The powered lid of a delivery robot is driven through one pair of spur gears; you design the larger, on the hinge shaft. 1,000 a year.

The pinion on the motor has 18 teeth of module 1, 20° pressure angle, and is 7 mm wide. Its axis lies 21 mm from the hinge shaft's. The motor turns at 10 rpm, and the lid should take about 2 seconds for its 95°.

The gear does not sit on the shaft itself but on a bought slip clutch, whose sleeve is 14 mm outside, ground to s6, and 12 mm long. The clutch passes 1.5 N m at most and must be held by a press fit alone.

Along the shaft there are 15 mm, from the side of the lid's arm to the flange of a bush. The pinion's teeth begin 1.4 mm from the arm and must never touch it, although the shaft floats a little. Dry, little grease, and no access once built.

A centre distance of 21 mm and an 18-tooth pinion leave 24 teeth. That turns the lid at 7.5 rpm, so 95° take 2.1 s.

At 1.5 N m, the teeth carry 1.5/0.012 = 125 N. Over the 6.6 mm that really mesh, that is about 56 MPa at the root: too much for a plastic gear that should last, and little for C45. So the blank is turned from C45 bar, bored and reamed, and the teeth are hobbed.

The toothed part is 8 mm wide and runs against the arm's side, which keeps the arm off the pinion. A hub, 19 mm across, adds 6.5 mm, so the bore holds the clutch's full 12 mm with 1.25 mm to spare at each end. The whole is 14.5 mm long.

The bore is 14 H7, a press fit on the s6 sleeve, with a lead-in at both ends. Between bore and tooth roots there is 3.7 mm of steel.

The part in CadQuery (millimetres):

```python
"""Lid gear. It drives the shaft through a wrap-spring clutch that passes 1.5 N m lifting and 0.5 N m closing: with its weight, the lid presses a finger at the rear edge with 60 N at most."""

import math
import cadquery as cq

CLUTCH = (14, 12)
MODULE = 1
GEAR_TEETH = 24
GEAR_W = 8
GEAR_HUB_L = 6.5
GEAR_HUB_D = 19
BACKLASH = 0.1


def sin(degrees):
    return math.sin(math.radians(degrees))


def cos(degrees):
    return math.cos(math.radians(degrees))


def involute_teeth(count):
    pitch = MODULE * count / 2
    base, root, tip = pitch * cos(20), pitch - 1.25 * MODULE, pitch + MODULE
    unwound = lambda r: math.degrees(math.sqrt((r / base) ** 2 - 1) - math.acos(base / r))
    half = lambda r: math.degrees((math.pi * MODULE / 2 - BACKLASH) / pitch / 2) + unwound(pitch) - unwound(max(r, base))

    def at(r, s, step):
        angle = 360 * step / count + s * half(r)
        return (r * cos(angle), r * sin(angle))

    middle = (base + tip) / 2
    teeth = cq.Workplane("XY").moveTo(*at(root, -1, 0))
    for k in range(count):
        teeth = (
            teeth.lineTo(*at(base, -1, k))
            .threePointArc(at(middle, -1, k), at(tip, -1, k))
            .threePointArc(at(tip, 0, k), at(tip, 1, k))
            .threePointArc(at(middle, 1, k), at(base, 1, k))
            .lineTo(*at(root, 1, k))
            .threePointArc(at(root, 0, k + 0.5), at(root, -1, k + 1))
        )
    return teeth.close()


count = GEAR_TEETH
wide = GEAR_W
hub = GEAR_HUB_D
bore = CLUTCH[0]
lead_in = 0.3

gear = (
    involute_teeth(count)
    .extrude(wide)
    .union(cq.Workplane("XY").circle(hub / 2).extrude(wide + GEAR_HUB_L))
    .faces(">Z")
    .workplane()
    .hole(bore)  # H7
)
gear = (
    gear.edges("%CIRCLE")
    .filter(lambda e: abs(e.radius() - bore / 2) < 1e-3)
    .chamfer(lead_in)
)

result = gear
```
